- Insulates a transformer's laminated core from the steel channels that clamp its yokes, front and rear.
- Datum: the middle of the yoke's outer edge, on the face of the outermost sheet.
- Yoke: 286 mm long and 80 mm high, up to the core's window.
- Clamp: its back covers the yoke from the outer edge to 68 mm in, the last 7 mm rounded off, and runs past both ends. Its bolts pass outside the core, at 158 mm to either side.
- The core is earthed at one place only, by a copper strip 20 mm wide and 0.76 mm thick. At one of the four positions it is pinched between yoke and clamp, reaching 22 mm in from the outer edge.
- The clamps are joined electrically, and one turn round the core sees 3 V.
- Pressure: two M10 bolts at about 2,500 N each.
- It is dipped in varnish and baked with the core, and must suit thermal class 220.
- Four per transformer, 8,000 a year.

If a second clamp touched the core, the joined clamps could close a loop round part of the flux, and up to 3 V would drive current through it. The liner leaves the copper strip as the only contact.

Aramid paper withstands the baking and class 220 service. The pressure is low: 5,000 N over the flat 286 x 61 mm is 0.29 MPa.

The sheet is 286 x 74 mm. It covers the yoke's full length and reaches 6 mm past the clamp's inner edge, yet stops 6 mm short of the window. The bolts pass outside the core, so it needs no holes.

A notch 26 mm wide and 25 deep in the outer edge takes the earth strip with 3 mm to spare all round. The paper is 0.76 mm thick, the same as the strip, so the clamp still bears flat. Only one position needs the notch, but all four liners have it: elsewhere the surrounding paper holds the clamp off. One small steel-rule die then cuts all 8,000 a year.

The part in FreeCAD (millimetres):

```python
"""Clamp liner."""

import FreeCAD as App
import Part
from FreeCAD import Vector

ROUNDING = 3  # inner corners of the notch
LEG_W = 80
LEG_PITCH = 206
CORE_W = LEG_PITCH + LEG_W
LINER, LINER_H, LINER_NOTCH_W, LINER_NOTCH_H = 0.76, 74, 26, 25  # the notch takes the core earth strip

liner = Part.makeBox(CORE_W, LINER_H, LINER, Vector(-CORE_W / 2, -LINER_H, 0))
notch = Part.makeBox(LINER_NOTCH_W, 2 * LINER_NOTCH_H, LINER + 2,
                     Vector(-LINER_NOTCH_W / 2, -LINER_NOTCH_H, -1))
liner = liner.cut(notch)

# upright edges at the bottom of the notch
corners = [e for e in liner.Edges
           if abs(e.CenterOfMass.y + LINER_NOTCH_H) < 1e-4 and abs(e.Length - LINER) < 1e-4]
liner = liner.makeFillet(ROUNDING, corners)

result = liner
Part.show(result)
```
